The control console of a lift platform stands on two tubular posts and must lift off for repair. This part locates it in a post. Each post is 32 mm outside and 28 mm inside, and its top edge, the datum, carries the console's flat 2 mm steel floor. The post has a 5.5 mm hole in its front wall, 35 mm below the datum, for an M5 × 6 screw. The console's cable comes up inside the post, and its connector needs a 22 mm passage. A worker may push with 500 N on the console's hoop, 187 mm above the datum. A console needs two, so we make 600 a year.

The part has to fill a 28 mm post and still pass a 22 mm connector, so it can only be a thin sleeve. At 27.6 mm outside it slips in with 0.2 mm a side, and with a 22 mm bore its wall is 2.8 mm. Even if one sleeve takes the whole push, 500 N × 187 mm = 94 Nm over 1,231 mm³ gives 76 MPa. S235 is enough, and it welds readily to the console's floor. The joint between them is the weaker place. With the post's edge only 0.2 mm away, the weld can fill no more than is cut from the sleeve's top outer edge. In a 0.5 mm chamfer, 94 Nm over 283 mm³ would give about 330 MPa, so this edge has a 2 mm bevel, welded full and dressed flush (961 mm³, 98 MPa). The 2 mm floor, taken as a plate clamped 40 mm from the sleeve's axis, would bend at about 1,300 MPa. I ask the console's designer to make it 5 mm thick (about 200 MPa), with the added 3 mm on top, so that the datum stays; only with that floor does the joint carry the push.

I turn it from tube and ream the bore, so the connector doesn't hang on a rough edge. The length of 60 mm gives more than two diameters of guidance, so the console doesn't rock. An M5 thread through the front wall, 35 mm below the floor, takes the locking screw. It has only 2.8 mm of thread, which will do because the screw just keeps the console from lifting; the sleeve carries the push. Without a washer, the screw's tip would stand up to 1.2 mm inside the bore (6 − 2 − 2.8), where it would stop the connector and rub the cable. So it gets a 1 mm washer under its head, and goes in only once the connector is through. At most 0.2 mm then stands inside, less than the height of the tip's 0.5 mm chamfer, so the cable can touch only a blunt edge. The other three edges of the sleeve are chamfered 0.5 mm for the cable's sake.

The part in CadQuery (millimetres):

```python
"""Console spigot. Plugs into a post, whose top edge, the datum, lies at z = 60 and whose front looks toward +y; the cable comes up through it"""

import cadquery as cq

SPIGOT_D, SPIGOT_BORE, SPIGOT_L, SPIGOT_SCREW = 27.6, 22, 60, 35  # the cable's housing passes the bore
SPIGOT_BEVEL = 2                        # filled by the weld to the console's 5 mm floor, and dressed flush to enter the post


def sleeve(outside, bore, length, edge=0.5, bevel=None):
    """A turned ring from z = 0 up, with all four edges chamfered; bevel widens the top outer one for a weld."""
    bevel = bevel or edge
    ro, ri = outside / 2, bore / 2
    return (
        cq.Workplane("XZ")
        .polyline([(ri + edge, 0), (ro - edge, 0), (ro, edge), (ro, length - bevel),
                   (ro - bevel, length), (ri + edge, length), (ri, length - edge), (ri, edge)])
        .close()
        .revolve(360, (0, 0), (0, 1))
    )


screw_hole = (
    cq.Workplane("XZ", origin=(0, 0, SPIGOT_L - SPIGOT_SCREW))
    .circle(5 / 2)
    .extrude(-SPIGOT_D)
)  # M5; the screw has a 1 mm washer, and goes in after the connector

result = sleeve(SPIGOT_D, SPIGOT_BORE, SPIGOT_L, bevel=SPIGOT_BEVEL).cut(screw_hole)
```
